A robotic hand presses bottles and handles against its palm with up to 40 N from four fingers. The smooth plastic palm needs a grippy, slightly soft surface. 1,000 a year, for indoor use.

Measure z from the wrist face toward the fingers, x toward the little finger and y out of the palm.

- The palm's crown lies at about y = 23.5 at z = 56, 18.6 at z = 84 and 13.4 at z = 117. It falls away toward both sides.
- The palm spans x = -36 to 38 at z = 56, and -39 to 43 at z = 120. Its upper rim is at z = 127 to 129.
- The thumb swings in a hollow that must stay free. The hollow's edge runs up x = -10 to z = 97.5, then slopes to about x = -36.5, z = 104. That corner is rounded to 17 mm.
- Cover as much of the gripping area as possible, and follow the palm's shape closely.
- The pad is glued to the palm.

The pad has to add grip without taking room from the hand, so it is a skin of NBR rubber 1.1 mm thick. Its back copies the palm's curve and its face runs parallel to it, except near the side edges, where the skin thickens to about 1.3 mm. Even if 40 N falls on a strip of 10 x 60 mm, the pressure is only 0.07 MPa, so a thin skin is enough.

The outline fills the palm from z = 56 to about 127, just short of the upper rim. Beside the thumb's hollow its edge stands at x = -8, 2 mm clear, and a 19 mm radius follows the hollow's rounded corner. Above the hollow the edge slopes up to z = 109.5 at the side.

It is pressed in a two-part mould. The halves part halfway through the thickness, so the flash lies on the thin edge and both broad faces stay clean.

The model, in build123d:

```python
"""Palm pad."""

import math
from bisect import bisect
from functools import cache
from itertools import accumulate
from build123d import *

DRAFT = math.tan(math.radians(1))
SEAM_Y = 1
PAD_T = 1.1
PALM = tuple((z, x0, x1, y0, y1, SEAM_Y, *rest) for z, x0, x1, y0, y1, *rest in [
    (4, -26.9, 26.9, -26.9, 26.9, 2, 2, 0), (16, -28, 28, -28, 28, 2, 2, 0), (24, -27.3, 27.3, -27.2, 27.4, 2, 2, 0),
    (32, -26.2, 26.3, -25, 26.4, 2.1, 2.05, 0), (39, -26, 26.9, -22.4, 25.4, 2.25, 2.15, 0), (44, -29.2, 30.4, -20.7, 24.8, 2.45, 2.3, 0),
    (49, -33.4, 34.2, -19.8, 24.2, 2.7, 2.8, 0), (55, -36, 37.7, -19.2, 23.6, 3, 3.8, 0), (63, -37.4, 39.1, -19, 23.2, 3.2, 4.4, 0),
    (73, -38, 39.9, -19, 22.4, 3.4, 4.1, 0), (84, -38.4, 40.7, -19, 18.6, 3.6, 3.3, 0), (95, -38.7, 41.6, -19, 14.6, 3.8, 2.8, 0),
    (106, -38.9, 42.4, -19, 13.6, 4, 2.7, 0), (117, -39, 43, -19, 13.4, 4, 2.7, 0), (123, -39, 43, -18, 13.2, 3.4, 2.7, 0.8),
    (128, -38.6, 42.7, -15.4, 12.8, 2.7, 2.7, 2.4), (134, -37.6, 42, -10.6, 12.4, 2.2, 2.7, 3)])
VALLEYS = (-16.5, 2.8, 22)
PAD = [(-8, 56, 3), (34, 57, 8), (40, 124.5, 2), (2, 127.5, 150), (-36.5, 126.8, 2), (-36.5, 109.5, 2), (-8, 96.5, 19)]


def section(z, x0, x1, y0, y1, mid, back, palm, dip, spans, lean):
    """A rounded outline at height z, in two halves that lean in from the widest line."""
    x, half, edges = (x0 + x1) / 2, (x1 - x0) / 2, []
    for high, n, count in ((y1 - mid, palm, spans[1]), (y0 - mid, back, spans[0])):
        p, q = n * max(1, half / abs(high)) ** 1.4, n * max(1, abs(high) / half) ** 1.4
        turns = [math.pi * (k / 400 - math.sin(k * math.pi / 100) / (4 * math.pi)) for k in range(401)]
        rise = [abs(math.sin(t)) ** (2 / q) if 0 < k < 400 else 0 for k, t in enumerate(turns)]
        fine = [(x + (half - lean * abs(high) * r) * math.copysign(round(abs(math.cos(t)), 12) ** (2 / p), math.cos(t)), mid + high * r) for t, r in zip(turns, rise)]
        run = [0, *accumulate(map(math.dist, fine, fine[1:]))]
        points = [fine[0]]
        for k in range(1, count):
            i = bisect(run, run[-1] * k / count) - 1
            part = (run[-1] * k / count - run[i]) / (run[i + 1] - run[i])
            u, v = (a + (b - a) * part for a, b in zip(fine[i], fine[i + 1]))
            points.append((u, v + (high < 0) * dip * sum(math.exp(-((u - at) / 4) ** 2) for at in VALLEYS)))
        ways = [Vector(-lean * abs(high), way * high).normalized() * (run[-1] / count) for way in (1, -1)]
        edges.append(Edge.make_spline([Vector(u, v, z) for u, v in (*points, fine[-1])], ways, parameters=list(range(count + 1)), scale=False))
    return Wire(edges)


def even(rows, count):
    """Rows at even steps on smooth curves that never overshoot the given ones."""
    steps = [math.hypot(b[0] - a[0], max(abs(v - u) for u, v in zip(a[1:5], b[1:5]))) for a, b in zip(rows, rows[1:])]
    rates = [[(v - u) / h for u, v in zip(a, b)] for a, b, h in zip(rows, rows[1:], steps)]
    slopes = [rates[0], *([2 * p * q / (p + q) if p * q > 0 else 0 for p, q in zip(a, b)] for a, b in zip(rates, rates[1:])), rates[-1]]
    out = []
    for i in range(count):
        s, k = i * sum(steps) / (count - 1), 0
        while k < len(steps) - 1 and s > steps[k]:
            s, k = s - steps[k], k + 1
        t, h = s / steps[k], steps[k]
        out.append([(1 + 2 * t) * (1 - t) ** 2 * a + t * (1 - t) ** 2 * h * p + t * t * (3 - 2 * t) * b + t * t * (t - 1) * h * q
                    for a, b, p, q in zip(rows[k], rows[k + 1], slopes[k], slopes[k + 1])])
    return out


@cache
def body(rows, inset=0, closed=0, count=14, spans=(12, 12), lean=0):
    """A smooth solid through rows, inset under their skin; closed is -1 or 1 where the lower or upper end is a dome."""
    if inset and closed:
        end, far = (rows[-1][0], rows[0][0])[::closed]
        rows = [(r[0] - closed * inset * max(0, 1 - abs(r[0] - end) / 8) - closed * (r[0] == far), r[1] + inset, r[2] - inset, r[3] + inset, r[4] - inset, *r[5:])
                for r in rows if min(r[2], r[4] - r[5], r[5] - r[3]) > inset + 0.9]
    rows = even(rows, count)
    if inset and not closed:
        near = [(rows[max(k - 1, 0)], rows[min(k + 1, count - 1)]) for k in range(count)]
        rows = [(r[0], *(r[i] + inset * math.hypot(1, (b[i] - a[i]) / (b[0] - a[0])) * (1 if i % 2 else -1) for i in range(1, 5)), *r[5:]) for r, (a, b) in zip(rows, near)]
    return Solid.make_loft([section(*r, spans, lean) for r in rows])


def palm(inset=0):
    return body(PALM, inset, 0, 30, (36, 26), 1.5 * DRAFT)


def front(y=0):
    """The plane at y as seen from the back of the hand; it extrudes toward the back."""
    return Plane.XZ.offset(-y)


def outline(plane, corners):
    """A polygon; a third number rounds that corner."""
    with BuildSketch(plane) as sketch:
        turn = sum(a[0] * b[1] - a[1] * b[0] for a, b in zip(corners, [*corners[1:], corners[0]]))
        Polygon(*[c[:2] for c in corners][::1 if turn > 0 else -1], align=None)
        for u, v, radius in (c for c in corners if len(c) > 2):
            fillet(sketch.vertices().sort_by_distance((u, v))[0], radius)
    return sketch.sketch


with BuildPart() as pad:
    add(palm(-PAD_T))
    extrude(outline(front(4), PAD), -30, mode=Mode.INTERSECT)
    add(palm(), mode=Mode.SUBTRACT)

result = pad.part
```
